Ten upright layers of steel tube form a refrigerator's condenser, and this part fixes the distance between them. It lies across one 4.76 mm pass of every layer, welded to each. Measured from the block's middle, the outermost passes have their axes at 112.0 to 113.6 mm to either side, depending on height, and the fins on them reach 3.7 mm farther out. Along the passes, the last fin's centre is at 53.5 mm and the return bends begin at 60 mm; the part goes in from that end. Only two layers are held by the cabinet, so the others hang from these parts, about 2 N each. Hands touch the block's sides. Four a coil, 800,000 a year.

The part needs ten good welds to steel tube and little strength, so it is mild steel wire. At 2.5 mm it fits the strip between the last fin and the return bends: centred at 56.5 mm, it clears the 1.4 mm fin by about 1 mm and still rests on straight tube.

Cut straight, its ends would point out at the fitter's hands. Both are bent through a right angle and run 13 mm back along the block's sides. The hooks are 239 mm apart between centres, 236.5 mm inside. The outer fins measure up to 234.8 mm across, so the wire slides on with at least 0.8 mm a side.

The corners have a 4 mm centre-line radius, 2.75 mm inside, more than one wire diameter. A wire former shears and bends it from coil.

The model, in FreeCAD:

```python
"""Tie wire. X runs across the layers and Y along the passes.

The origin is on the centre line of the long straight, 56.5 mm from the block's middle; the hooks point back that way, to -Y.
"""

import math

import FreeCAD as App
import Part
from FreeCAD import Vector

TIE_D = 2.5
TIE_SPAN = 239
TIE_HOOK = 13
TIE_R = 4


def tie_path():
    x = TIE_SPAN / 2
    m = TIE_R * (1 - math.sqrt(0.5))
    edges = [
        Part.LineSegment(Vector(-x, -TIE_HOOK, 0), Vector(-x, -TIE_R, 0)),
        Part.Arc(Vector(-x, -TIE_R, 0), Vector(-x + m, -m, 0), Vector(-x + TIE_R, 0, 0)),
        Part.LineSegment(Vector(-x + TIE_R, 0, 0), Vector(x - TIE_R, 0, 0)),
        Part.Arc(Vector(x - TIE_R, 0, 0), Vector(x - m, -m, 0), Vector(x, -TIE_R, 0)),
        Part.LineSegment(Vector(x, -TIE_R, 0), Vector(x, -TIE_HOOK, 0)),
    ]
    return Part.Wire([e.toShape() for e in edges])


path = tie_path()
d = TIE_D

profile = Part.Wire(
    [Part.makeCircle(d / 2, Vector(-TIE_SPAN / 2, -TIE_HOOK, 0), Vector(0, 1, 0))]
)
result = path.makePipeShell([profile], True, False)
Part.show(result)
```
